- Needed: 400 a year, one per robot base.
- Job: keep a moving cable bundle from rubbing on the inside of a sheet steel drum, at the place where the bundle bends back on itself.
- Drum: 184 mm inside radius, 2 mm thick, with one 5.5 mm hole. An M5 x 12 screw comes through it from outside.
- Bundle: 19 mm across, in a rubber sleeve. Its outer side runs about 170 mm from the drum's axis, and it must stay at least 10 mm off the sheet.
- The bundle slides past at each slewing move, with light side pressure only.
- Dry, dusty, indoors.

A sleeve that slides past thousands of times needs a smooth, slippery block, so I choose acetal. A plain round button can be turned and tapped in one go.

It is 30 mm across and stands 16 mm off the sheet, so the passing bundle is pressed inward by about 2 mm and rests on it at 168 mm radius. The inner rim has a 2 mm chamfer, so that no sharp edge meets the sleeve.

The back matters most. Over 30 mm the drum curves by 15² / (2 × 184) = 0.6 mm, and a flat back would rock on its edges. It therefore tapers over 3 mm to a 7.4 mm foot, which sits flat round the screw hole. The M5 thread is 12 mm deep; the screw reaches 10 mm into it after the sheet.

The model, in CadQuery:

```python
"""Cable guide. Its foot sits on the sheet at z = 0, and z runs inward, toward the drum's axis."""

import cadquery as cq

CHAMFER = 2
MOUTH = 4 / 3  # lead-in at the inner end of the bore
STEP = 0.4 / 3  # lead-in at the step in the bore
FOOT = 0.4  # lead-in at the foot

# half section (radius, z)
outside = [(7.4 / 2, 0), (30 / 2, 3), (30 / 2, 16 - CHAMFER), (30 / 2 - CHAMFER, 16)]
inside = [
    (5 / 2 + FOOT, 0),
    (5 / 2, FOOT),
    (5 / 2, 12),
    (4.2 / 2 + STEP, 12),
    (4.2 / 2, 12 + STEP),
    (4.2 / 2, 16 - MOUTH),
    (4.2 / 2 + MOUTH, 16),
]

# keeps the harness loop off the drum
result = (
    cq.Workplane("XZ")
    .polyline(outside + inside[::-1])
    .close()
    .revolve(360, (0, 0, 0), (0, 1, 0))
)
```
